This shell is the backbone of a small car servo. Motor, sensor and board enter from below, gears from above. x runs from the output axis, z from the servo's bottom face.

- Cover closes at z 2.3, top shell at 24.5, each joint with a 0.6 mm O-ring. Four 2 mm screws pass at x −7.5 and 28, y ±7.75. The car's opening is 42 x 21.
- Motor at x 20.6: 17 across, face at z 23, 5 mm boss, M1.6 screws at y ±5.5. Its pinion meets a 16.3 mm gear at x 11, z 24.8 to 26.
- Above the motor stands a gear pin with a 2.15 mm foot. A bell, 7.4 inside, turns round that footing from z 26.35 to 30.25.
- At x 11: a 4 mm bush.
- At x 0: a 5 mm bore bearing from z 26.35, pushed sideways with 140 N; the sensor's 3 mm shaft passes through it.
- The lead leaves at the low-x end, z 4.1.
- Sensor at x 0: a 12 mm potentiometer, face at z 23. Its ear, z 18 to 19.5, takes a 2 mm screw at x 7.1, y 4.1.
- Board: 15.4 wide, top face at z 3.4.

Dust and splashes; 30,000 a year.

Every gear centre depends on this shell, so all the lower seats are moulded into one deck, 1.5 mm thick. Glass-filled nylon, injection moulded, gives the stiffness; outer walls have 0.5 degree draft.

The bearing sits on a hollow boss, 5.04 mm across for a press fit, with a 3.3 mm bore for the sensor's shaft. At the deck, 140 N x 3.35 mm bends it to about 32 MPa, roughly a third of what damp PA6-GF30 stands.

The motor's boss enters a closed bore with 0.03 mm play. Above it a dome of 3.4 mm radius clears the bell by 0.3 mm and carries the pin's socket. The dome is cut away towards x 11, so that the gear reaches the pinion.

The upper O-ring lies in a groove 0.47 mm deep. The lower one gets a rebate with a 15 degree taper, which wedges it against the cover's lip. The locating lips on the deck are interrupted beside x 11, where the gear slides in sideways.

CAD program (CadQuery, mm):

```python
"""Middle case."""

import math
import cadquery as cq

CASE_L, CASE_W, CASE_R = 40.5, 20, 1.4
OUTPUT_FROM_END = 10
MID_X = CASE_L / 2 - OUTPUT_FROM_END
WALL, DRAFT, ROOT_R = 1.2, 0.5, 0.3
SLOPE = math.tan(math.radians(DRAFT))
MIDDLE_Z = 2.3
DECK_TOP = 24.5
ROOM_REACH, GEAR_ROOM_REACH, SHARP_REACH = CASE_W / 2 - WALL, 8.65, 7  # all plans are concentric, and their corners would be sharp at SHARP_REACH
LIP_T, LIP_H, DECK_LIP_T, DECK_LIP_H, LIP_PLAY, ENTRY = 0.85, 1.3, 1, 1.4, 0.05, 0.3
LIP_REACH, DECK_LIP_REACH = ROOM_REACH - LIP_PLAY, GEAR_ROOM_REACH - LIP_PLAY
GASKET_SQUEEZED = 0.47
GROOVE_W, GLAND_W, GLAND_H, GLAND_TAPER = 0.75, 0.55, 0.75, 15  # the deck's groove, and the rebate round the cover's lip
SCREW_PITCH_X, SCREW_PITCH_Y = 35.5, 15.5
SCREWS = [(MID_X + i * SCREW_PITCH_X / 2, j * SCREW_PITCH_Y / 2) for i in (-1, 1) for j in (-1, 1)]
SCREW_HOLE = 2.2
PILOT_D = 1.7
MESH_1 = (0.3, 11, 53, 0.4, 0.08)  # the wheel's anodising takes 0.025 of it; the centres may close by 0.075
MESH_4 = (0.5, 12, 32, 0.3, 0.03)
PINION_THINNING = 0.01  # the wheel's teeth give the rest of the backlash


def wheel_of(mesh):
    return dict(module=mesh[0], teeth=mesh[2], shift=-mesh[3], backlash=mesh[4] - PINION_THINNING)


def tip_d(gear):
    return gear["module"] * (gear["teeth"] + 2 + 2 * gear["shift"])


def centres(mesh):
    return mesh[0] * (mesh[1] + mesh[2]) / 2


CENTRE_X = centres(MESH_4)
MOTOR_X = CENTRE_X + centres(MESH_1)
PRESS = 0.02
LEAD_IN = 0.15
BUSH_D, BUSH_L, BUSH_SEAT, BUSH_PRESS = 4, 1.5, 1.2, 0.03  # knurled outside, drawn at the knurl's mean diameter
WHEEL_1_T = 1.2
SPIGOT_2_L = 2
BELL_H = 5.8
GEAR_GAP = 0.35
GEAR_1_Z = DECK_TOP + BUSH_L - BUSH_SEAT
GEAR_2_Z = GEAR_1_Z + WHEEL_1_T + GEAR_GAP
DOME_R, DOME_CEILING, DOME_TOP, DOME_POST_R, WINDOW_X = 3.4, 26.4, 27.3, 2.3, 1.15
DOME_POST_TOP = GEAR_2_Z + BELL_H - SPIGOT_2_L
PIN_FOOT_D = 2.15
CENTRE_PIN_Z = DECK_TOP - BUSH_SEAT
LOWER_BEARING = (5, 9, 3)
BEARING_PRESS = 0.04  # the bearing's inner ring is pressed onto the boss, down to its shoulder
OUTPUT_Z = GEAR_2_Z
LOWER_SEAT_TOP = OUTPUT_Z + LOWER_BEARING[2] - 0.1
DECK_T = 1.5
DECK_Z = DECK_TOP - DECK_T
MOTOR_D = 17
MOTOR_BOSS_D = 5
MOTOR_RELIEF, MOTOR_PILOT_PLAY, BUSH_PAD_R, BUSH_PAD = 0.1, 0.03, 3, 0.7
MOTOR_SCREW_Y = 5.5
MOTOR_SCREW_D = 1.6
MOTOR_SCREW_SINK = 0.3
POT_D = 12
POT_H = 5
POT_SHAFT_D = 3
POT_PLAY = 0.06
POT_EAR_T = 1.5
POT_EAR_R = 8.2
POT_EAR_ANGLE = 30
POT_EAR = (POT_EAR_R * math.cos(math.radians(POT_EAR_ANGLE)), POT_EAR_R * math.sin(math.radians(POT_EAR_ANGLE)))
BOARD_W = 15.4
BOARD_T = 0.8
BOARD_Z = 2.6
NOTCH_W = 5.5
NOTCH_H = 3.3


def room_plan(reach, z, relief=0):
    """The plan of the sealed rooms at height z, with its corners cut off inside the screws; relief lengthens it at the motor's end."""
    x = (CASE_L - CASE_W + relief) / 2 + reach
    cut = reach * (2 - math.sqrt(2))
    corners = [
        (x, cut - reach), (x, reach - cut), (x - cut, reach), (cut - x, reach),
        (-x, reach - cut), (-x, cut - reach), (cut - x, -reach), (x - cut, -reach),
    ]
    plan = cq.Sketch().polygon(corners + corners[:1]).vertices().fillet(reach - SHARP_REACH)
    return cq.Workplane("XY", origin=(MID_X + relief / 2, 0, z)).placeSketch(plan)


def band(reach, width, z, height, relief=0):
    """A strip all round the room, from reach inward."""
    return room_plan(reach, z, relief).extrude(height).cut(room_plan(reach - width, z, relief).extrude(height))


def turned(points):
    """A closed (radius, height) profile in the XZ plane, revolved about Z."""
    return cq.Workplane("XZ").polyline(points).close().revolve(360, (0, 0, 0), (0, 1, 0))


def post(r, z0, z1, grows=-1):
    """A moulded pin or post, r at z0, that narrows (or grows) by the draft toward z1."""
    return turned([(0, z0), (r, z0), (r + grows * SLOPE * abs(z1 - z0), z1), (0, z1)])


def seat(d, mouth, floor):
    """A blind round seat from mouth to floor, with a lead-in."""
    r = d / 2
    return turned([(0, mouth), (r + LEAD_IN, mouth), (r, mouth + math.copysign(LEAD_IN, floor - mouth)), (r, floor), (0, floor)])


def lead_notch(length):
    """The notch for the strain relief, through the end wall and length beyond it."""
    section = cq.Sketch().trapezoid(NOTCH_W + 0.1, NOTCH_H, 89).vertices(">Y").fillet(0.6)
    return (
        cq.Workplane("YZ", origin=(-OUTPUT_FROM_END + WALL + 0.5, 0, MIDDLE_Z + NOTCH_H / 2))
        .placeSketch(section)
        .extrude(-(WALL + 0.5 + length))
    )


def gland():
    """The tapered rebate in the middle case's rim, which wedges the gasket against the cover's lip."""
    return room_plan(LIP_REACH + GLAND_W, MIDDLE_Z, MOTOR_RELIEF).extrude(GLAND_H, taper=GLAND_TAPER)


def motor_pilot():
    """The bore that centres the motor's boss all round in the deck, and goes on up as the room for its pinion."""
    return post((MOTOR_BOSS_D + MOTOR_PILOT_PLAY) / 2, DECK_Z, DOME_CEILING).translate((MOTOR_X, 0, 0))


def shaft_way():
    """The bore for the potentiometer's shaft, which narrows up through the deck and the lower bearing's boss."""
    return post(POT_SHAFT_D / 2 + 0.15, DECK_Z, LOWER_SEAT_TOP)


board_top, ear_z, half_way = BOARD_Z + BOARD_T, DECK_Z - POT_H + POT_EAR_T, (MIDDLE_Z + DECK_TOP) / 2
lean, cradle_r, ring_r = SLOPE * (DECK_Z - board_top), MOTOR_D / 2 + 0.1, (POT_D + POT_PLAY) / 2

case = (
    cq.Workplane("XY", origin=(MID_X, 0, MIDDLE_Z))
    .placeSketch(cq.Sketch().rect(CASE_L, CASE_W).vertices().fillet(CASE_R))
    .extrude(DECK_TOP - MIDDLE_Z, taper=DRAFT)
)

# The room under the deck, which follows the motor's can at that end
room = (
    room_plan(ROOM_REACH, MIDDLE_Z, MOTOR_RELIEF)
    .extrude(DECK_Z - MIDDLE_Z, taper=DRAFT)
    .faces(">Z").edges().fillet(ROOT_R)
)
case = case.cut(room).cut(gland()).cut(lead_notch(1))

# The motor's cradle and two ribs, which end on the board
cradle = (
    cq.Workplane("YZ", origin=(MOTOR_X, 0, 0))
    .polyline([(cradle_r + lean, board_top), (cradle_r + lean + LIP_T, board_top), (cradle_r + 2 * lean + LIP_T, DECK_Z), (cradle_r, DECK_Z)])
    .close()
    .revolve(180, (0, 0, 0), (0, 1, 0))
)
board_ribs = (
    cq.Workplane("XY", origin=(0, 0, DECK_Z))
    .rarray(1, BOARD_W + 0.6, 1, 2)
    .rect(0.85 + 2 * lean, 2.6)
    .extrude(board_top - DECK_Z, taper=DRAFT)
)
motor_ribs = (
    cq.Workplane("XY", origin=(MOTOR_X - 5.1, 0, DECK_Z))
    .rarray(1, MOTOR_D - 0.1, 1, 2)
    .rect(1.8, 1.8)
    .extrude(board_top - DECK_Z, taper=DRAFT)
)
case = case.union(cradle).union(board_ribs).union(motor_ribs)
case = case.cut(band(ROOM_REACH - 0.02, LIP_T + 0.2, MIDDLE_Z, LIP_H + 0.1, MOTOR_RELIEF))  # room for the cover's lip

# A pad under the centre bush, up to the cradle
pad = (
    cq.Workplane("XY", origin=(CENTRE_X, 0, DECK_Z))
    .circle(BUSH_PAD_R)
    .extrude(-BUSH_PAD)
    .cut(cq.Workplane("XY", origin=(MOTOR_X, 0, DECK_Z)).circle(cradle_r + LIP_T / 2).extrude(-BUSH_PAD))
)
case = case.union(pad)

# The potentiometer's ring and screw boss
case = case.union(turned([(ring_r, DECK_Z), (ring_r, DECK_Z - 1.7), (ring_r + 0.3, DECK_Z - 2), (ring_r + 0.9, DECK_Z - 2), (ring_r + 0.9, DECK_Z)]))
case = case.union(post(2, ear_z, DECK_Z, grows=1).translate((*POT_EAR, 0)))
case = case.cut(post(PILOT_D / 2, ear_z, DECK_Z + 0.7).translate((*POT_EAR, 0)))

# Hollow boss for the lower bearing; its shoulder has a flat toward the first wheel
shoulder = (
    cq.Workplane("XY", origin=(0, 0, DECK_TOP))
    .circle(LOWER_BEARING[0] / 2 + 0.35)
    .extrude(OUTPUT_Z - DECK_TOP)
    .cut(
        cq.Workplane("XY", origin=(LOWER_BEARING[0] / 2 + 0.1, 0, DECK_TOP))
        .box(1, 6, OUTPUT_Z - DECK_TOP, centered=(False, True, False))
    )
)
seat_r, seat_top = (LOWER_BEARING[0] + BEARING_PRESS) / 2, LOWER_SEAT_TOP
bearing_seat = turned([(0, OUTPUT_Z), (seat_r, OUTPUT_Z), (seat_r, seat_top - 0.3), (seat_r - 0.2, seat_top), (0, seat_top)])
case = case.union(shoulder).union(bearing_seat).cut(shaft_way())

# Dome over the motor pinion, which carries the outer pin; it is open toward the first wheel
dome = (
    post(DOME_R, DECK_TOP, DOME_TOP)
    .translate((MOTOR_X, 0, 0))
    .intersect(
        cq.Workplane("XY", origin=(MOTOR_X - WINDOW_X + MOTOR_D / 2, 0, DECK_TOP))
        .rect(MOTOR_D, MOTOR_D)
        .extrude(DOME_TOP - DECK_TOP, taper=DRAFT)
    )
)
case = case.union(dome)
case = case.union(post(DOME_POST_R, DOME_CEILING, DOME_POST_TOP).translate((MOTOR_X, 0, 0)))
case = case.cut(motor_pilot())

# The gasket's groove, and a locating lip round each end; between them the first wheel slides in
case = case.cut(band(DECK_LIP_REACH + GROOVE_W, GROOVE_W, DECK_TOP - GASKET_SQUEEZED, GASKET_SQUEEZED))
lips = (
    room_plan(DECK_LIP_REACH, DECK_TOP)
    .extrude(DECK_LIP_H)
    .faces(">Z").edges().chamfer(ENTRY)
    .cut(room_plan(DECK_LIP_REACH - DECK_LIP_T, DECK_TOP).extrude(DECK_LIP_H))
    .cut(
        cq.Workplane("XY", origin=(CENTRE_X, 0, DECK_TOP))
        .box(tip_d(wheel_of(MESH_1)) + 1, CASE_W, DECK_LIP_H, centered=(True, True, False))
    )
)
case = case.union(lips)

# Seats of pin and bush, and the screws' holes
case = case.cut(seat(PIN_FOOT_D - PRESS, DOME_POST_TOP, DOME_TOP).translate((MOTOR_X, 0, 0)))
case = case.cut(seat(BUSH_D - BUSH_PRESS, DECK_TOP, CENTRE_PIN_Z).translate((CENTRE_X, 0, 0)))
motor_screws = [(0, j * MOTOR_SCREW_Y) for j in (-1, 1)]
case = case.cut(
    cq.Workplane("XY", origin=(MOTOR_X, 0, DECK_Z))
    .pushPoints(motor_screws)
    .circle(MOTOR_SCREW_D / 2 + 0.1)
    .extrude(DECK_T)
)
case = case.cut(
    cq.Workplane("XY", origin=(MOTOR_X, 0, DECK_TOP - MOTOR_SCREW_SINK))
    .pushPoints(motor_screws)
    .circle(MOTOR_SCREW_D + 0.2)
    .extrude(2 * MOTOR_SCREW_SINK)
)
for x, y in SCREWS:
    case = case.cut(post(SCREW_HOLE / 2 - 0.05, half_way, MIDDLE_Z, grows=1).translate((x, y, 0)))
    case = case.cut(post(SCREW_HOLE / 2 - 0.05, half_way, DECK_TOP, grows=1).translate((x, y, 0)))

result = case
```
